A bent stainless tube of 16 mm diameter pushes the lower leg in a leg exerciser, and two cheeks welded to it form a fork. The pivot's axis runs parallel to the tube's, 20 mm away. Between the cheeks turns the round end of a post, 16 mm across and 6 mm thick, which needs 0.3 mm of air on each side. The pivot pin is 6 mm in diameter and has 15 mm between head and clip. Together the two cheeks transmit 1,060 N at most, while the post swings through about 50 degrees. Make 800 a year.

The pin's length settles the thickness. The post and its air take 6.6 mm, and two cheeks of 4 mm bring the fork to 14.6 mm, which leaves 0.4 mm under the clip.

Each cheek carries 530 N. That presses on the hole with 530 / (6 × 4) = 22 MPa, and the eye has 5 mm of metal round the hole. This is light work for 304 plate, which also welds to the stainless tube.

The outline is laser-cut: an eye of 8 mm radius that narrows a little toward the tube. Its far end is cut to an arc of 8.05 mm radius, so the lug sits on the tube and sets the 20 mm by itself. Welding can pull the two cheeks out of line, so their holes are reamed together to 6 mm afterwards. A hole laser-cut at its full 6 mm would leave the reamer nothing to cut. It is therefore laser-cut at 5.7 mm, which leaves 0.15 mm all round to true the pair.

The part in CadQuery (millimetres):

```python
"""Strut lug."""

import cadquery as cq

TUBE_D = 16
PIVOT_D = 6
REAMING = 0.3  # left in the hole, which is reamed to PIVOT_D once both lugs are welded on
STRUT_LUG_L, STRUT_LUG_T, STRUT_LUG_R = 20, 4, 8

web = (
    cq.Workplane("XY")
    .polyline([
        (0, STRUT_LUG_R),
        (-STRUT_LUG_L, STRUT_LUG_R - 2),
        (-STRUT_LUG_L, 2 - STRUT_LUG_R),
        (0, -STRUT_LUG_R),
    ])
    .close()
    .extrude(STRUT_LUG_T / 2, both=True)
)

lug = (
    cq.Workplane("XY")
    .circle(STRUT_LUG_R)
    .extrude(STRUT_LUG_T / 2, both=True)
    .union(web)
    .faces(">Z")
    .workplane(origin=(0, 0, 0))
    .hole(PIVOT_D - REAMING)
    .pushPoints([(-STRUT_LUG_L, 0)])
    .hole(TUBE_D + 2 * 0.05)
)

result = lug
```
